- Side plate of a rocking frame that holds two support rollers in a crawler's track. Two plates make a frame and a machine has two frames, so 1,200 plates a year.
- Datum: the frame's pivot, 84 mm above the glass.
- Pivot: a flanged plain bush, 18 mm outside, with 6 mm of sleeve under its flange.
- Rollers: axles 75 mm ahead and behind, 44.6 mm below the pivot. Each is held by an M6 screw and bears on the plate through a 16 mm spacer.
- A fixed 12 mm aluminium pin, 28 mm below the pivot, passes through one of a frame's two plates and must limit the swing to about 5 degrees each way.
- Stay at least 15 mm above the glass at full swing.
- Load: 103 N at the pivot; with one roller on a ridge, 550 N against the pin and about as much at the pivot.
- Wet and gritty.

The bush fixes the thickness: 6 mm of sleeve wants a 6 mm plate. The plate is flat, so it is laser-cut from 5052, which stands the wet without a coating. A laser edge is too rough for a press fit, so the 18 mm bush seat is cut undersize and reamed.

The swing stop needs no extra piece. A 17 mm window round the 12 mm pin gives 2.5 mm of play each way, and 2.5 / 28 is 5.1 degrees.

Three holes in a triangle call for a triangular outline. Its top is rounded to 18 mm and leaves about 8 mm of metal over the bush. The lower corners are rounded to 10 mm round the roller screws. At full swing the lowest point is still 22 mm above the glass.

Between bush and window 10.5 mm remain. The pin is smaller than the window, so it touches the edge along a line. This is 5.5 mm long, as the chamfer on the pin's end begins 0.5 mm inside the plate. Radii of 6 and 8.5 mm act as one of 6 × 8.5 / 2.5 = 20.4 mm, and aluminium on aluminium has a contact modulus of 39,300 MPa. By Hertz, 550 N then peaks at √(550 × 39,300 / (π × 5.5 × 20.4)) = 248 MPa. Under a line contact 5052-H32 starts to yield at about 1.67 × 193 = 322 MPa, so the edge holds.

The part in build123d (millimetres):

```python
"""Bogie plate."""

from functools import cache
from build123d import *

Z = Vector(0, 0, 1)
PLATE = 6
CLEAR = {3: 3.4, 4: 4.5, 5: 5.5, 6: 6.6, 8: 8.5, 10: 10.5}
TOOTH_H = 2.5
LAND_R = 53.2
AXLE_Z = 62
IDLER_R = LAND_R - TOOTH_H - 0.1
BOGIE_Z = 84
ROLLER_X = 75
ROLLER_R = 28
BOGIE_SEAT = 18
ROLLER_Z = AXLE_Z - IDLER_R + ROLLER_R
STOP_DROP = 28
STOP_WINDOW = 17


def shape(plane, *corners):
    """A closed outline through (u, v) or (u, v, corner radius)."""
    with BuildSketch(plane) as sketch:
        Polygon(*[c[:2] for c in corners], align=None)
        for c in corners:
            if len(c) == 3 and c[2]:
                fillet(sketch.vertices().sort_by_distance((c[0], c[1], 0))[0], c[2])
    return sketch.sketch


def circles(plane, d, *centres):
    with BuildSketch(plane) as sketch:
        with Locations(*(centres or [(0, 0)])):
            Circle(d / 2)
    return sketch.sketch


@cache
def make_bogie_plate():  # origin on the pivot
    drop = ROLLER_Z - BOGIE_Z
    with BuildPart() as plate:
        extrude(shape(Plane.XY, (0, 21, 18), (-ROLLER_X - 36, drop - 10, 10), (ROLLER_X + 36, drop - 10, 10)), PLATE, Z)
        extrude(circles(Plane.XY, BOGIE_SEAT), PLATE, Z, mode=Mode.SUBTRACT)
        extrude(circles(Plane.XY, STOP_WINDOW, (0, -STOP_DROP)), PLATE, Z, mode=Mode.SUBTRACT)
        extrude(circles(Plane.XY, CLEAR[6], (-ROLLER_X, drop), (ROLLER_X, drop)), PLATE, Z, mode=Mode.SUBTRACT)
    return plate.part


result = make_bogie_plate()
```
